Needed: the sliding drive shaft that hangs under the lifting screw of a grinder's column. The screw travels 250 mm in height, while the drive stays below. The datum is the screw's lower end face; distances go down unless stated.

- Screw: a 10 mm hole, 25 mm deep, in its end. A 4 mm spring pin crosses it 12 mm above the face and carries the torque.
- Drive sleeve: a hexagon hole 13.1 mm across flats and 63 mm long. It lies from 206 to 269 mm with the column lowest, and from 456 to 519 mm with it highest.
- For assembly, screw and shaft go down together through the lift's nut, whose Tr20x4 thread has a 16 mm core.
- Torque: 9 N m rated, 16 N m peak, both ways, at 70 rpm.
- 200 a year, lightly greased.

The shaft must slide and drive at once, and drawn hexagon bar does both as delivered. I saw C45 bar of 13 mm across flats to length and turn only the upper end. Across its corners it measures 15 mm, so it passes the nut's 16 mm core; the next common size, 14 mm, is over 16 mm and would not.

The hexagon is 515 mm long. With the column highest, the sleeve begins at 456 mm, so 59 mm stay engaged.

The upper end is a 9.98 mm spigot, 24 mm long, with a 4 mm cross hole. It stops 1 mm short of the hole's floor, so the hexagon's shoulder seats on the screw.

The cross hole is the weakest section. Its torsional modulus is π x 10³/16 - 4 x 10²/6 = 130 mm³, and 16 N m gives 123 N/mm². C45 bears that. The hexagon itself sees only about 39 N/mm².

CAD program (FreeCAD, mm):

```python
"""Spline shaft. z goes up; the screw's lower end face, from which the brief measures down, is at z = 690."""

import math

import FreeCAD as App
import Part
from FreeCAD import Vector

RIGHT = Vector(1, 0, 0)
UP = Vector(0, 0, 1)

LIFT_THREAD = (690, 1010)
SPLINE_Z = (175, 715)
SPLINE_FLATS, SPLINE_PIN = 13, Vector(-7.5, 0, SPLINE_Z[1] - 13)  # a hexagon shaft that slides in the drive sleeve


def spun(corners):
    """A section of (diameter, z) turned about z."""
    points = [Vector(d / 2, 0, z) for d, z in corners]
    section = Part.Face(Part.makePolygon(points + points[:1]))
    return section.revolve(Vector(0, 0, 0), UP, 360)


def hexagon(flats, zs):
    low, high = zs
    radius = flats / 2 / math.cos(math.radians(30))
    points = [
        Vector(radius * math.cos(math.radians(a)), radius * math.sin(math.radians(a)), low)
        for a in range(0, 360, 60)
    ]
    outline = Part.Face(Part.makePolygon(points + points[:1]))
    return outline.extrude(UP * (high - low))


shaft = hexagon(SPLINE_FLATS, (SPLINE_Z[0], LIFT_THREAD[0]))

start, end = LIFT_THREAD[0] - 1, SPLINE_Z[1] - 1
d, lead = 10 - 0.02, 0.5
journal = spun([(0, start), (d, start), (d, end - lead), (d - 2 * lead, end), (0, end)])
shaft = shaft.fuse(journal).removeSplitter()

shaft = shaft.cut(Part.makeCylinder(4 / 2, 15, SPLINE_PIN, RIGHT))

result = shaft
Part.show(result)
```
